Nine panel sockets have their soldered ends inside a tray, and some carry 230 V. The wiring there needs a removable lid. Measure from the tray's floor and from the inner face of its socket panel.
- The panel is 40 mm high. The tray's opposite flange is 118.5 mm away and 22 mm high, with the module's wall behind it, 120.5 mm from the panel and higher than the panel. The flange ends 60 mm ahead of the rear stud; beyond it the module's belt cover stands 118 mm from the panel.
- The sockets reach 20 mm in, centred 18.5 mm above the floor, with nuts 22 mm over corners.
- Two M5 studs stand 20.5 mm from the panel, 296 mm apart. The first socket is 36 mm from the front stud and the last 44 mm from the rear one.
- Cables leave at both ends through slit rubber entries, 62 mm wide and 30 mm high, centred 71 mm from the panel. Their groove takes a 2 mm wall. Three sensor leads and an earth lead cross over the flange to the module's wall instead.
- The cables are already laid when it goes on. 150 a year.

Panel and module already stand along the two long sides, so the hood only has to add a top and two ends. I fold it from one strip of 5052-H32, 112 mm wide, with four bends: foot, end, top, end, foot. The groove of the rubber entries sets the sheet at 2 mm.

The top is level with the panel, 40 mm above the floor, and clears the socket nuts by about 8 mm. The ends are 270 mm apart over their outsides, just inside the studs.

A notch 62 mm wide and 30 mm high is open at the bottom of each end and runs out through the foot. The hood can therefore be lowered over cables that are already in place. Four bends lie between the two stud holes and their errors add up, so the holes are 6.6 mm for 5 mm studs. The strip leaves 2.5 mm beside the panel, 4 mm beside the flange and 3.5 mm beside the belt cover.

The flange ends well below the top, so the slit there is 6 mm wide, up to the module's wall. The slits keep a finger out, but not a wire or a small screw, so the hood alone does not guard the 230 V ends. I therefore ask the designer of the sockets' wiring for a heat-shrink sleeve on each of them, from the wire's insulation to the socket's body: 15 mm long, and 3.2 mm wide before it shrinks to half that. It is threaded on to the wire before soldering, and still covers the end when the hood is off.

The part in FreeCAD (millimetres):

```python
"""Socket hood. With the tray and the module's wall it covers the sockets' wiring, but for a slit along each side, for which the 230 V ends are sleeved; the notch in each end holds a cable entry.

x runs from the hood's edge, 2.5 mm from the panel's inner face, toward the module; y from the outside of the front end to the rear; z up from the tray's floor.
"""

import FreeCAD as App
import Part
from FreeCAD import Vector

CLEARANCE = 6.6  # ISO 273, medium
BRUSHED = 0.3  # broken edge of long covers and trays
THICK = 2
WIDE, LENGTH, HIGH, FOOT = 112, 270, 40, 22  # over the sockets' wiring
NOTCH = (31, 30)  # half width and height
LANES = 68.5  # middle of the notches
STUDS = [(18, -13), (18, LENGTH + 13)]


def sketch(corners):
    """A closed outline in the YZ plane with square corners; a corner's third number is its radius."""
    points = [Vector(0, corner[0], corner[1]) for corner in corners]
    bends = []
    for i, corner in enumerate(corners):
        p = points[i]
        radius = corner[2] if corner[2:] else 0
        a = (points[i - 1] - p).normalize()
        b = (points[(i + 1) % len(points)] - p).normalize()
        middle = p + (a + b) * (radius * (1 - 0.5 ** 0.5))
        bends.append((p + a * radius, middle, p + b * radius, radius))
    edges = []
    for i, (start, middle, end, radius) in enumerate(bends):
        if radius:
            edges.append(Part.Arc(start, middle, end).toShape())
        edges.append(Part.LineSegment(end, bends[(i + 1) % len(bends)][0]).toShape())
    return Part.Face(Part.Wire(edges))


def is_cut_edge(edge):
    """Whether the edge belongs to the sheet's cut outline, on either side of the sheet."""
    centre = edge.CenterOfMass
    return edge.Length > THICK + 0.01 and (
        edge.BoundBox.XLength < 0.01
        or abs(centre.z - NOTCH[1]) < 0.01
        or centre.y < -FOOT + 0.01
        or centre.y > LENGTH + FOOT - 0.01
    )


outside = [(LENGTH + FOOT, THICK), (LENGTH, THICK, THICK), (LENGTH, HIGH, 2 * THICK),
           (0, HIGH, 2 * THICK), (0, THICK, THICK), (-FOOT, THICK)]
inside = [(-FOOT, 0), (THICK, 0, 2 * THICK), (THICK, HIGH - THICK, THICK),
          (LENGTH - THICK, HIGH - THICK, THICK), (LENGTH - THICK, 0, 2 * THICK), (LENGTH + FOOT, 0)]

hood = sketch(outside + inside).extrude(Vector(WIDE, 0, 0))
hood = hood.cut(Part.makeBox(2 * NOTCH[0], LENGTH + 2 * FOOT, NOTCH[1], Vector(LANES - NOTCH[0], -FOOT, 0)))
hood = hood.makeChamfer(BRUSHED, [edge for edge in hood.Edges if is_cut_edge(edge)])

# a size up, for the four bends between them
for x, y in STUDS:
    hood = hood.cut(Part.makeCylinder(CLEARANCE / 2, THICK + 2, Vector(x, y, -1)))

result = hood
Part.show(result)
```
